On this motor the 7.5 mm power cable leaves through a plastic boss, 16 mm across. Your part screws into the boss and squeezes a rubber bush onto the cable, to seal it and to hold it when someone lifts the motor by the lead (about 6 N).

Depths are from the boss's mouth. It has an M12 x 1 thread, 7.3 deep, then an 11 mm bore down to a floor at 10.6. The bush rests on that floor. It is 5 mm long when free and should be 4 mm long when your part is fully home. It must be possible to tighten it with an ordinary spanner with the cable already in place, and without guessing the torque. Annual need: 50,000.

A positive stop takes away the guesswork. The head seats on the boss's mouth, and the tip then stands at 10.6 - 4 = 6.6 mm, which leaves the bush exactly 4 mm.

The thread runs to 6 mm. Ahead of it a 10.7 mm nose enters the 11 mm bore and presses on the bush. The hole is 7.7 mm at the head and opens to 7.86 at the tip as draft, so the cable slides through freely and only the rubber grips it. The head is an octagon, 14 mm across flats and 2 mm thick, with eight shallow holes in its face.

I mould it in glass-filled nylon and cut the thread afterwards. The cutter needs somewhere to run out, so there is a groove 1.1 mm wide under the head. About 1.5 mm of wall remains beneath it.

The model, in CadQuery:

```python
"""Power gland."""

import math

import cadquery as cq

POWER_GLAND = dict(cable=7.5, thread=12, screwed=6, bush=4, flats=14, holes=11.3, turn=22.5)
GLAND_HEAD_T = 2
GLAND_NOSE = 0.6
GLAND_HOLE_D = 1.2
GLAND_PITCH = 1
GLAND_RELIEF_W, GLAND_RELIEF_H = 1.1, 0.65  # the threads are cut, not moulded


def turned(points):
    """The body of revolution about Z of an outline of (radius, z)."""
    return cq.Workplane("XZ").polyline(points).close().revolve(360, (0, 0, 0), (0, 1, 0))


def tube_outline(bore, outside, length):
    return [(bore / 2, 0), (outside / 2, 0), (outside / 2, length), (bore / 2, length)]


def bush_seat_d(gland):
    return gland["thread"] - GLAND_PITCH


def gland_moulding(gland):
    """From the mouth of its boss, where the head seats once the nose has squeezed the bush."""
    thread, nose, bore = gland["thread"] / 2, bush_seat_d(gland) / 2 - 0.15, gland["cable"] / 2 + 0.1
    top, tip = GLAND_HEAD_T, -gland["screwed"] - GLAND_NOSE
    corner = gland["flats"] / 2 / math.cos(math.radians(22.5))
    angles = [math.radians(22.5 + 45 * i) for i in range(8)]
    head = (
        cq.Workplane("XY")
        .polyline([(corner * math.cos(a), corner * math.sin(a)) for a in angles])
        .close()
        .extrude(GLAND_HEAD_T, taper=1)
    )
    shank = turned([(0, 0), (thread, 0), (thread, 0.4 - gland["screwed"]), (nose, -gland["screwed"] - 0.2), (nose, tip), (0, tip)])
    cable_way = turned([(0, top), (bore, top), (bore + 0.08, tip), (0, tip)])
    holes = (
        cq.Workplane("XY", origin=(0, 0, top))
        .polarArray(gland["holes"] / 2, 22.5, 360, 8)
        .circle(GLAND_HOLE_D / 2)
        .extrude(-1.1)
    )
    return head.union(shank).cut(cable_way).cut(holes)


def gland_screw(gland):
    # the thread is cut, not moulded, and runs out here
    relief = turned(tube_outline(gland["thread"] - 2 * GLAND_RELIEF_H, gland["thread"] + 0.2, GLAND_RELIEF_W))
    return gland_moulding(gland).cut(relief.translate((0, 0, -GLAND_RELIEF_W)))


result = gland_screw(POWER_GLAND)
```
